- Closes the filler of a 16-litre disinfectant tank that tilts with a robot on 5° ramps. Opened by hand at every refill, often with wet gloves.
- Liquid: dilute hydrogen peroxide, which gives off gas. A pump draws 0.8 L/min from the tank, which must breathe through the cap.
- Datum: the filler's flat rim, 54 mm across.
- Bore: 46 mm down to 9 mm deep, with a lead-in chamfer over the first 2 mm. Below that an M42 × 2 thread, from 9 to 21 mm deep.
- The rim lies level with the floor of a bowl. Its nearest wall is 31 mm from the axis; to the sides there is 70 mm. The bowl's rim is 26 mm up.
- 200 a year.

Peroxide and wet gloves decide most of this. HDPE stands the liquid, and at 200 a year I turn the cap from rod instead of buying a mould.

The seal is a 42 × 2.5 mm EPDM O-ring round the plug, in the smooth part of the bore. The gap from groove to bore is 2 mm, so the cord is squeezed by 20% however hard the cap is tightened. The groove starts 2.8 mm down, just below the chamfer, which eases the ring in. Below it, 8 mm of thread holds the closed cap by four turns. The bore's thread starts 2 mm higher than the cap's, so opening or closing takes nearly five.

A 3.2 mm hole through the axis lets the tank breathe. The pump's 0.8 L/min passes it at under 2 m/s.

The head is 54 mm across, like the rim, and 16 mm high. The bowl's nearest wall leaves only 4 mm, so fingers grip from the sides. Eight milled flutes, 2 mm deep, stop them slipping.

CAD program (CadQuery, mm):

```python
"""Filler cap."""

import cadquery as cq

FUNNEL_D = 54
FUNNEL_BORE = 46


def tube(outer, bore, length, z=0):
    return cq.Workplane("XY", origin=(0, 0, z)).circle(outer / 2).circle(bore / 2).extrude(length)


CAP_THREAD = 42
CAP_THREAD_AT = 11
CAP_RELIEF = 3
CAP_ROOT = 39
PLUG_R = FUNNEL_BORE / 2 - 0.2
PLUG_L = 19
CAP_H = 16
CAP_VENT = 3.2
CAP_RING = 42
CAP_GROOVE = (-6.2, -2.8)
CAP_FLUTES, FLUTE_D, FLUTE_DEPTH = 8, 12, 2  # a grip for wet fingers
CAP_OUTSIDE = ((CAP_ROOT / 2, -PLUG_L), (CAP_THREAD / 2, 1.5 - PLUG_L), (CAP_THREAD / 2, CAP_RELIEF - CAP_THREAD_AT), (PLUG_R, CAP_RELIEF - CAP_THREAD_AT),
               (PLUG_R, 0), (FUNNEL_D / 2, 0), (FUNNEL_D / 2, CAP_H))

flutes = (
    cq.Workplane("XY")
    .polarArray((FUNNEL_D + FLUTE_D) / 2 - FLUTE_DEPTH, 0, 360, CAP_FLUTES)
    .circle(FLUTE_D / 2)
    .extrude(CAP_H)
)

cap = (
    cq.Workplane("XZ")
    .polyline([(CAP_VENT / 2, -PLUG_L), *CAP_OUTSIDE, (CAP_VENT / 2, CAP_H)])
    .close()
    .revolve(360, (0, 0, 0), (0, 1, 0))
    .cut(tube(FUNNEL_D, CAP_RING, CAP_GROOVE[1] - CAP_GROOVE[0], CAP_GROOVE[0]))
    .cut(tube(FUNNEL_D, CAP_ROOT, CAP_RELIEF, -CAP_THREAD_AT))
    .cut(flutes)
)

result = cap
```
